In a servo's gear train this gear passes the torque to the output wheel. It spins on a fixed, hardened 1.5 mm pin. Take the top of the gear below it on the same pin as height 0.

- A boss limits it at 5.2 mm.
- Driver: 11 teeth, module 0.25, shift +0.5, height -0.3 to 2.2 mm, axis 7.0 mm to one side. Reduction 45 to 11.
- Output wheel: 30 teeth, module 0.4, shift -0.35, 12.5 mm across, height 2.3 to 5.1 mm, axis 8.26 mm to the other side. Reduction 30 to 11.
- The output's hub, 4.5 mm across, runs down past this gear.
- Pressure angle 20° throughout.
- 0.17 N m at stall, about 270 rpm, both ways, in grease, with shocks from the steering.
- Yearly need: 100,000.

The output mesh sets this gear: 0.17 N m on a pinion of 2.2 mm working radius is about 77 N at the teeth. The pinion therefore has 11 teeth of module 0.4, with a shift of +0.5 against undercut, and is 3.2 mm long to cover the whole output wheel. Its root of 3.8 mm leaves 1.14 mm of steel round the bore.

The input wheel has 45 teeth of module 0.25 and is 11.55 mm across, which clears the output's hub by 0.23 mm. It is 1.8 mm wide, so it stays 0.4 mm below the output wheel that overlaps it.

With so little height between the two rows, cutting the pinion would need run-out that isn't there. I mould both in one piece from 42CrMo4 powder, ream the bore to 1.52 mm for 0.02 mm play, and harden it to 50 HRC for the shocks. The total length of 5.0 mm leaves 0.1 mm at each end.

The model, in CadQuery:

```python
"""Third gear. It stands on z = 0, the underside of its wheel, which lies 0.1 mm above the brief's height 0.
The constants that end in _Z are heights above the servo's base."""

import math
import cadquery as cq

TOP_SEAM_Z = 17.0
WALL = 0.9
SMALL_LEAD_IN = 0.1
FINE_WHEEL = (0.25, 45, -0.5, 11.55, 10.45)  # of the first, second and third gear
LAST_PINION = (0.4, 11, 0.5, 5.5, 3.8)
PRESSURE_ANGLE, BACKLASH = 20, 0.015  # each gear's teeth are that much thin
ROOT_FILLET = 0.3  # in modules
TIP_ROOM, GEAR_CHAMFER = 0.3, 0.1
PASSING_ROOM = 0.4
DECK_Z = TOP_SEAM_Z + WALL
GEAR_1_Z, WHEEL_1_W = DECK_Z + TIP_ROOM, 0.8
GEAR_2_Z, WHEEL_2_W = GEAR_1_Z + WHEEL_1_W + PASSING_ROOM, 1.0
GEAR_3_Z, WHEEL_3_W = GEAR_2_Z + WHEEL_2_W + PASSING_ROOM, 1.8
OUTPUT_WHEEL_Z, OUTPUT_WHEEL_W = GEAR_3_Z + WHEEL_3_W + PASSING_ROOM, 2.8
GEAR_3_H = OUTPUT_WHEEL_Z + OUTPUT_WHEEL_W - GEAR_3_Z
MIDDLE_PIN = (1.5, 14.0)
PIN_PLAY = 0.02
MIDDLE_BORE = MIDDLE_PIN[0] + PIN_PLAY


def tip_d(gear):
    return gear[3]


def root_d(gear):
    return gear[4]


def tooth_gaps(gear, z0, z1):
    """The gaps between involute teeth with rounded roots, from z0 to z1, with the first tooth on +X."""
    module, teeth, shift = gear[:3]
    pressure = math.radians(PRESSURE_ANGLE)
    root, rim, base = root_d(gear) / 2, (tip_d(gear) + module / 5) / 2, module * teeth / 2 * math.cos(pressure)
    half_gap = (math.pi / 2 - 2 * shift * math.tan(pressure) + BACKLASH / module) / teeth
    foot = max(root + module / 3, base)

    def flank(r, side):
        roll = math.acos(min(base / r, 1))
        turn = side * (half_gap - math.tan(pressure) + pressure + math.tan(roll) - roll)
        return r * math.cos(turn), r * math.sin(turn)

    radii = [foot + (rim - foot) * (k / 4) ** 2 for k in range(5)]  # two arcs to a flank, the shorter where it curves most
    low, high = ([flank(r, side) for r in radii] for side in (-1, 1))

    # the root's corners, and where their fillets begin and end
    slope = math.atan2(high[0][1], high[0][0])
    corner = root * math.tan(slope)
    trim = ROOT_FILLET * module * math.tan(math.pi / 4 - slope / 2)
    side_x, side_y = root + trim * math.cos(slope), corner + trim * math.sin(slope)
    floor_y = corner - trim

    gap = (
        cq.Workplane("XY", origin=(0, 0, z0))
        .moveTo(*low[4])
        .threePointArc(low[3], low[2])
        .threePointArc(low[1], low[0])
        .lineTo(side_x, -side_y)
        .tangentArcPoint((root, -floor_y), relative=False)
        .lineTo(root, floor_y)
        .tangentArcPoint((side_x, side_y), relative=False)
        .lineTo(*high[0])
        .threePointArc(high[1], high[2])
        .threePointArc(high[3], high[4])
        .threePointArc((rim, 0), low[4])
        .close()
        .extrude(z1 - z0)
        .val()
    )
    return (
        cq.Workplane("XY")
        .polarArray(0, 180 / teeth, 360, teeth)
        .eachpoint(lambda loc: gap.moved(loc), True)
    )


wheel_w = WHEEL_3_W
pinion = LAST_PINION
height = GEAR_3_H
bore = MIDDLE_BORE

# the blank, with the upper ends of the pinion's teeth chamfered
gear = (
    cq.Workplane("XY")
    .circle(tip_d(FINE_WHEEL) / 2)
    .extrude(wheel_w)
    .faces(">Z")
    .workplane()
    .circle(tip_d(pinion) / 2)
    .extrude(height - wheel_w)
    .faces(">Z")
    .edges()
    .chamfer(GEAR_CHAMFER)
)

# the bore, with a lead-in at both mouths
gear = (
    gear.faces(">Z")
    .workplane()
    .hole(bore)
    .edges(cq.selectors.RadiusNthSelector(0))
    .chamfer(SMALL_LEAD_IN)
)

gear = gear.cut(tooth_gaps(FINE_WHEEL, 0, wheel_w))
gear = gear.cut(tooth_gaps(pinion, wheel_w, height))

result = gear
```
